- Datum: z 0 at the ball's seam, z up.
- Carries the spinning core of a toy flying ball and pivots in the cage at both poles.
- Lower pivot: bore 1.7 mm from z -40.6 to -42.3. Below it sits an E-clip, DIN 6799 size 1.2, with 0.3 mm end play. The cage's skin is at z -44.5.
- Upper pivot: blind bore 1.4 mm from z 36.7 to 43.4.
- Pod: bore 1.49 mm above z -33.5, and below it a slot 1.84 mm wide in x, 4 mm long in y and 0.7 mm deep, closed by a board at z -34.2.
- Pod lid: bore 1.49 mm, z 4.1 to 5.1. An eyelet of 1.52 mm bore slides on from above.
- Sleeve, pressed on from above: seat z 29.5 to 36, bore 1.46 mm with flats 1.21 mm apart, facing ±y. It must not turn.
- Loads: 0.35 N lift, 2,600 rpm, falls of 1.5 m with a 30 g ball.
- Quantity: 300,000 a year.

A fall must not bend a pin this thin, so it is 420 stainless, hardened. At this volume it is cold headed from wire, and its groove is rolled.

The shank is 1.5 mm, a light press in pod and lid. A flange 2.7 mm across and 0.7 mm high fills the depth of the pod's slot. It lifts the pod, and its two flats, 1.8 mm apart, stop the axle turning in it. Flats 1.25 mm apart, from z 28.5 to 36, clock the sleeve.

Above them the tip narrows to 1.2 mm, so it passes the sleeve's 1.21 mm flats without scraping and runs in the upper bore with 0.2 mm play. It ends at z 42.9, 0.5 mm short of the bore's end. The 0.3 mm end play therefore never drives it home. The groove starts at z -42.6, and the lower end stops at z -44.0, inside the skin.

CAD program (CadQuery, mm):

```python
"""Axle."""

import cadquery as cq

SOCKET_Z = 43.4
TIP_PLAY = 0.5
GROOVE_D = 1.2
GROOVE_W = 0.35
RECESS_Z = 42.3
END_PLAY = 0.3
AXLE_D = 1.5
AXLE_END = -44.0
AXLE_CHAMFER = 0.2
AXLE_TOP, GROOVE_Z = SOCKET_Z - TIP_PLAY, -RECESS_Z - END_PLAY
TIP_D, TIP_Z, TIP_CONE = 1.2, 36.0, 0.3
AXLE_FLATS, FLATS_Z = 1.25, 28.5  # they clock the sleeve
FLANGE_D, FLANGE_FLATS, FLANGE_H = 2.7, 1.8, 0.7  # shut in between pod and board, it clocks the axle
BOARD_T = 0.8
BOARD_Z = -35.0
BOARD_TOP = BOARD_Z + BOARD_T


def profile(points):
    """Closed outline of (radius, height), ready to revolve."""
    return cq.Workplane("XZ").polyline(points).close()


def axle_outline():
    """Radius and height from the lower pivot, over the flange, to the tip."""
    r, tip, flange, over = AXLE_D / 2, TIP_D / 2, FLANGE_D / 2, BOARD_TOP + FLANGE_H
    return [(0, AXLE_END), (r - AXLE_CHAMFER, AXLE_END), (r, AXLE_END + AXLE_CHAMFER), (r, BOARD_TOP), (flange, BOARD_TOP), (flange, over), (r, over),
            (r, TIP_Z - TIP_CONE), (tip, TIP_Z), (tip, AXLE_TOP - AXLE_CHAMFER), (tip - AXLE_CHAMFER, AXLE_TOP), (0, AXLE_TOP)]


flange_cuts = (
    cq.Workplane("XY", origin=(0, 0, BOARD_TOP))
    .pushPoints([(side * (FLANGE_FLATS + 1) / 2, 0) for side in (-1, 1)])
    .box(1, FLANGE_D, 3 * FLANGE_H)
)
sleeve_cuts = (
    cq.Workplane("XY", origin=(0, 0, (FLATS_Z + TIP_Z) / 2))
    .pushPoints([(0, side * (AXLE_FLATS + 1) / 2) for side in (-1, 1)])
    .box(AXLE_D, 1, TIP_Z - FLATS_Z)
)
groove = [(GROOVE_D / 2, GROOVE_Z), (AXLE_D, GROOVE_Z), (AXLE_D, GROOVE_Z - GROOVE_W), (GROOVE_D / 2, GROOVE_Z - GROOVE_W)]

result = (
    profile(axle_outline()).revolve(360, (0, 0), (0, 1))
    .cut(flange_cuts)
    .cut(sleeve_cuts)
    .cut(profile(groove).revolve(360, (0, 0), (0, 1)))
)
```
